Inside the handle of a fold-down screen, a finger catch has to draw a lock pin in on each side. Design the left-hand piece between catch and pin, 2,000 a year.

x is the distance left of centre, y runs towards the hinge, z up from the screen's face. The catch slides 10 mm forward; its slanted slot moves a 4.2 mm post, which you carry at x 95.5, y 4, inward by 4.5 mm. You run on two fixed 5 mm pegs at x 118 and 150, y 12.5, between faces at z 1.2 and 3.1. The pin's axis is y 12.5, z 12. Its 4 mm shank comes through you from outside, with a shoulder at x 188.2 and a clip at x 186.5.

The display panel starts at y 22. Fixed ribs at y -1, x 83 and 103, can back you up. A hard pull on the catch gives 50 N forward and 110 N sideways at the post.

Only 1.9 mm of height is free over the pegs, so the link is a flat strip of 1.5 mm DC01 with 0.2 mm to spare on each side. Its end is folded up to reach the pin. It is punched, folded, tumbled and zinc-plated.

Each peg runs in a slot 5.3 mm wide and 9.6 long: the peg's 5 mm, the 4.5 mm stroke and 0.1 over. Two slots 32 mm apart keep the strip straight although the post pulls 8.5 mm off their line. The post is pressed into a 4.2 mm hole.

The strip is 20 mm wide. Its front edge rests on the ribs, which take the forward pull, and its rear edge stays 3 mm clear of the panel. Beside a slot 14.7 x 1.5 mm is left, so 110 N means about 5 MPa. The upright end is worse off if the pin sticks: 110 N at 9.85 mm above the strip's middle is 1,080 N mm, on 20 x 1.5 mm about 145 MPa. The softest DC01 starts to yield at its surface at 140 MPa, but folds only at about 1,575 N mm, so the end holds with little to spare. The upright end has a 4.4 mm hole, loose enough for the pin to find its own line.

The model, in FreeCAD:

```python
"""Left latch link. It is drawn as the right-hand one and then mirrored, so the brief's x is minus x in the result."""

import math

import FreeCAD as App
import Part
from FreeCAD import Vector

THIN = 1.2
THICK = 1.5
CLINCH = 4.2
PIN_Y = 12.5
PIN_Z = 12
PIN_STROKE = 4.5
SHANK_D = 4
FOLLOWER = (95.5, 4)
LINK_X, LINK_Y, LINK_Z, LINK_PEGS = (76, 188), (-1, 19), THIN + 0.2, (118, 150)


def make_slot(x, y, length, width):
    r = width / 2
    h = length / 2 - r
    a = Vector(x - h, y - r, LINK_Z)
    b = Vector(x + h, y - r, LINK_Z)
    c = Vector(x + h, y + r, LINK_Z)
    d = Vector(x - h, y + r, LINK_Z)
    wire = Part.Wire([
        Part.LineSegment(a, b).toShape(),
        Part.Arc(b, Vector(x + h + r, y, LINK_Z), c).toShape(),
        Part.LineSegment(c, d).toShape(),
        Part.Arc(d, Vector(x - h - r, y, LINK_Z), a).toShape(),
    ])
    return Part.Face(wire).extrude(Vector(0, 0, THICK))


def make_right_latch_link():
    (x0, x1), (y0, y1) = LINK_X, LINK_Y
    top = PIN_Z + 5
    bend = 2 * THICK  # outer radius; the inner radius is one thickness

    centre = Vector(x1 - bend, y0, LINK_Z + bend)
    diagonal = Vector(math.sqrt(0.5), 0, -math.sqrt(0.5))
    p1 = Vector(x0, y0, LINK_Z)
    p2 = Vector(x1 - bend, y0, LINK_Z)
    p3 = Vector(x1, y0, LINK_Z + bend)
    p4 = Vector(x1, y0, top)
    p5 = Vector(x1 - THICK, y0, top)
    p6 = Vector(x1 - THICK, y0, LINK_Z + bend)
    p7 = Vector(x1 - bend, y0, LINK_Z + THICK)
    p8 = Vector(x0, y0, LINK_Z + THICK)
    profile = Part.Wire([
        Part.LineSegment(p1, p2).toShape(),
        Part.Arc(p2, centre + diagonal * bend, p3).toShape(),
        Part.LineSegment(p3, p4).toShape(),
        Part.LineSegment(p4, p5).toShape(),
        Part.LineSegment(p5, p6).toShape(),
        Part.Arc(p6, centre + diagonal * (bend - THICK), p7).toShape(),
        Part.LineSegment(p7, p8).toShape(),
        Part.LineSegment(p8, p1).toShape(),
    ])
    link = Part.Face(profile).extrude(Vector(0, y1 - y0, 0))

    slots = [make_slot(x + PIN_STROKE / 2, PIN_Y, PIN_STROKE + 5.1, 5.3) for x in LINK_PEGS]
    follower_hole = Part.makeCylinder(CLINCH / 2, THICK, Vector(*FOLLOWER, LINK_Z))
    pin_hole = Part.makeCylinder(
        (SHANK_D + 0.4) / 2, 5, Vector(x1, PIN_Y, PIN_Z), Vector(-1, 0, 0)
    )
    for tool in slots + [follower_hole, pin_hole]:
        link = link.cut(tool)
    return link


part = make_right_latch_link()

result = part.mirror(Vector(0, 0, 0), Vector(1, 0, 0))
Part.show(result)
```
